On each end of every stator tooth, one of these guides the wire round the end and insulates it from the core. 24 a motor, 120,000 a year.

Datum: core end face and motor axis, r along the tooth.
- The tooth is 4.2 mm wide. Slot film, 0.18 mm thick, stands out 2 mm on both sides of it, and also behind the tooth's tip, where it turns in towards the slot's mouth, from r = 18.73 mm outward, and across the slot's outer end, out to 27.34 mm measured along the tooth.
- A 1.2 mm hole in the core at r = 28.3 mm can locate the part.
- The coil lies between r = 19.5 and 27.1 mm, and its end turns rise 8.1 mm. They must not slip off either way.
- A needle needs a lane 1.8 mm wide midway between neighbouring teeth, 30° apart.
- Slot wedges stand out 5 mm, from r = 18.88 mm outward.
- Stay outside r = 17.5 mm, where the rotor passes, and inside r = 29.5 mm, the housing.
- 143 °C, 400 V.

Heat and winding tension point to PPS-GF40, and 120,000 a year to injection moulding.

The wire turns over a saddle as wide as the tooth with a half-round top. It fits between the two films, and its crown is 4.28 mm above the core, so the wire bends at a radius of about 2.1 mm and meets no edge.

Two cheeks, 9 mm high, stand 0.9 mm above the coil. The inner one starts at r = 17.6 mm, clear of the rotor. Beside the saddle it ends at 18.65 mm, 0.08 mm short of the film behind the tooth's tip and 0.23 mm short of the wedges. Its sides follow the coil's, which keeps the needle's lane open. The outer one starts at 27.55 mm, 0.2 mm beyond the film at the slot's outer end. It is 9.6 mm wide and its corners reach 29.35 mm, just inside the housing.

A solid saddle 4.2 mm thick would sink, so a slot from below leaves walls of about 1.3 mm along its sides. At its ends 2.9 mm towards the bore and 2.4 mm towards the housing stay solid and can still sink; a slot 8 mm long instead of 6 mm brings them down to 1.9 and 1.4 mm. A peg 2 mm long locates the part in the core's hole. The mould parts at the foot, with 0.6° on the cheeks.

The part in CadQuery (millimetres):

```python
"""Tooth insulator."""

import math
import cadquery as cq

SLOTS = 12
TOOTH_WIDE = 4.2
HALF_PITCH = 180 / SLOTS
LINER_THICK, LINER_OVER = 0.18, 2  # it turns under the tooth tips up to the slot's mouth, and overhangs the stack
COIL_IN, COIL_OUT, NEEDLE_LANE = 19.5, 27.1, 1.8  # along the tooth; the lane between two coils takes a needle of 1.4
COIL_BEND, SADDLE_HOLLOW = TOOTH_WIDE / 2 + LINER_THICK, (6, 1.6, 2.8)
CHEEK_HIGH, INNER_CHEEK, OUTER_CHEEK = 9, (17.6, 18.65), (27.55, 28.95, 9.6)  # from, to, width
CHEEK_DRAFT = 0.6
PEG_D, PEG_LONG, PEG_R = 1.2, 2, 28.3
SEAT_R = 13.9


def lean(depth, degrees):
    return depth * math.tan(math.radians(degrees))


def coil_half_width(r):
    """How far the turns stand out from the middle of a tooth that lies along x, at x = r."""
    return lean(r, HALF_PITCH) - NEEDLE_LANE / 2 / math.cos(math.radians(HALF_PITCH))


middle = sum(INNER_CHEEK) / 2

# saddle under the end turns, between the liners
bend_z = LINER_OVER + COIL_BEND - TOOTH_WIDE / 2
saddle = (
    cq.Workplane("YZ", origin=(INNER_CHEEK[1], 0, 0))
    .moveTo(-TOOTH_WIDE / 2, 0)
    .lineTo(TOOTH_WIDE / 2, 0)
    .lineTo(TOOTH_WIDE / 2, bend_z)
    .threePointArc((0, bend_z + TOOTH_WIDE / 2), (-TOOTH_WIDE / 2, bend_z))
    .close()
    .extrude(OUTER_CHEEK[0] + 0.5 - INNER_CHEEK[1])
)

# stands on the tooth's tip, clear of the needle and the wedges
draw_in = lean(CHEEK_HIGH, CHEEK_DRAFT)
sector = (
    cq.Workplane("XY")
    .polyline([(r, way * coil_half_width(r)) for r, way in ((SEAT_R, -1), (COIL_OUT, -1), (COIL_OUT, 1), (SEAT_R, 1))])
    .close()
    .extrude(CHEEK_HIGH, taper=CHEEK_DRAFT)
)
inner = (
    cq.Workplane("XZ")
    .polyline([
        (INNER_CHEEK[0], 0),
        (INNER_CHEEK[1], 0),
        (INNER_CHEEK[1] - draw_in, CHEEK_HIGH),
        (INNER_CHEEK[0] + draw_in, CHEEK_HIGH),
    ])
    .close()
    .revolve(360, (0, 0, 0), (0, 1, 0))
    .intersect(sector)
)
rib = (
    cq.Workplane("XY")
    .center((middle + COIL_IN) / 2, 0)
    .rect(COIL_IN - middle, TOOTH_WIDE)
    .extrude(CHEEK_HIGH, taper=CHEEK_DRAFT)
)

outer = (
    cq.Workplane("XY")
    .center((OUTER_CHEEK[0] + OUTER_CHEEK[1]) / 2, 0)
    .rect(OUTER_CHEEK[1] - OUTER_CHEEK[0], OUTER_CHEEK[2])
    .extrude(CHEEK_HIGH, taper=CHEEK_DRAFT)
)

hollow = (
    cq.Workplane("XY")
    .center((COIL_IN + OUTER_CHEEK[0]) / 2, 0)
    .slot2D(*SADDLE_HOLLOW[:2])
    .extrude(SADDLE_HOLLOW[2], taper=1)
    .faces(">Z")
    .edges()
    .fillet(0.5)
)

peg = cq.Workplane("XY").center(PEG_R, 0).circle(PEG_D / 2 + 0.02).extrude(-PEG_LONG)

result = saddle.union(inner.union(rib)).union(outer).cut(hollow).union(peg)
```
